A Ø16 aluminium tube carries a suction cup down into totes. It needs a smooth cover that won't hurt a hand or catch on cartons. Measure down from the underside of the collar above.

- Top: the cover stands against that underside, inside a centring rib of Ø69.6. Four screw heads reach 30 mm from the axis and 2 mm down. A Ø24 boss ends at 15.5 mm.
- Bottom: the cup's fitting has a Ø19.6 sleeve and a shoulder at 268.7 mm. A wave spring on that shoulder, 1.2 mm high when fitted, pushes the cover up with 30 N.

From 45 mm down it must stay within Ø62. It needs a vent near the top. Knocks reach 150 N from the side, at 0 to 50 °C. 3,000 a year, in the robot's signal colour.

The aluminium tube carries the cup, so this is only a shell. It is moulded in coloured ASA, 2.5 mm thick, and needs no paint. At mid-length a 150 N knock bends the whole shell with 10,000 N mm ÷ 5,500 mm³, under 2 MPa. The wall under the blow bears more. Taken as a ring that shares the load over 55 mm of length, about its own diameter, it sees 0.32 × 150 N × 27 mm = 1,300 N mm ÷ 57 mm³, roughly 23 MPa. That is about half of what ASA bears. A hard, sharp corner presses on less of the wall and may dent it, but the tube still carries the cup.

It is 267.5 mm long. The top is Ø68.6, which clears the screw heads inside and the rib outside. Below a rounded neck it is about Ø58 and narrows steadily to the nose, so it slips past cartons and draws off a long core through its open top. The nose has a Ø20 hole for the sleeve.

ASA grows more than aluminium: over 30 °C the difference is about 0.5 mm. The cover is therefore not fixed but held up by the spring. The vent is a 20 × 11 mm oval with a slanting bar, formed by a slide.

The part in CadQuery (millimetres):

```python
"""Stem, the tube's cover. z points up, and the collar's underside is at z = -21.5."""

import cadquery as cq

ADAPTER_THICKNESS = 7
COUPLING_THICKNESS = 12
COLLAR_TOP = -ADAPTER_THICKNESS - COUPLING_THICKNESS
TOOL_WALL = 2.5
STEM_END = -289
STEM_NOSE_HOLE = 10
STEM_OUTLINE = [(34.3, COLLAR_TOP - TOOL_WALL), (33.8, -50, 12), (29.3, -64, 40), (27.5, -250, 100), (18.5, STEM_END, 7)]
STEM_WINDOW_LEVEL, STEM_WINDOW = -47, (10, 5.5)


def outline(points):
    """A closed outline through (x, y) or (x, y, corner radius)."""
    sketch = cq.Sketch().polygon([p[:2] for p in [*points, points[0]]])
    for x, y, radius in (p for p in points if len(p) == 3):
        sketch = sketch.reset().vertices(cq.selectors.NearestToPointSelector((x, y, 0))).fillet(radius)
    return sketch.reset()


def turned(points):
    """A solid of revolution about z, from its (radius, z) outline."""
    return cq.Workplane("XZ").placeSketch(outline(points)).revolve(360, (0, 0, 0), (0, 1, 0))


def stem_body(inset):
    *side, (r, z, corner) = STEM_OUTLINE
    return turned([(0, side[0][1]), *[(p[0] - inset, *p[1:]) for p in side], (r - 0.8 * inset, z + inset, corner - inset), (0, z + inset)])


def stem_window():
    """The oval vent in the stem's neck, with its slanting bar."""
    half, high = STEM_WINDOW
    left = outline([(-half, -high, 4.5), (-0.5, -high, 1), (4.5, high, 1), (-half, high, 4.5)])
    right = outline([(2, -high, 0.8), (half, -high, 4.5), (half, high, 1.2), (7, high, 1.2)])
    plane = cq.Plane((28, 0, STEM_WINDOW_LEVEL), (0, 1, 0), (1, 0, 0))
    return cq.Workplane(plane).placeSketch(left, right).extrude(8, taper=-2)


def stem_nose_hole():
    return turned([(0, STEM_END), (STEM_NOSE_HOLE, STEM_END), (STEM_NOSE_HOLE + 0.1, STEM_END + TOOL_WALL), (0, STEM_END + TOOL_WALL)])


result = stem_body(0).cut(stem_body(TOOL_WALL)).cut(stem_nose_hole()).cut(stem_window())
```
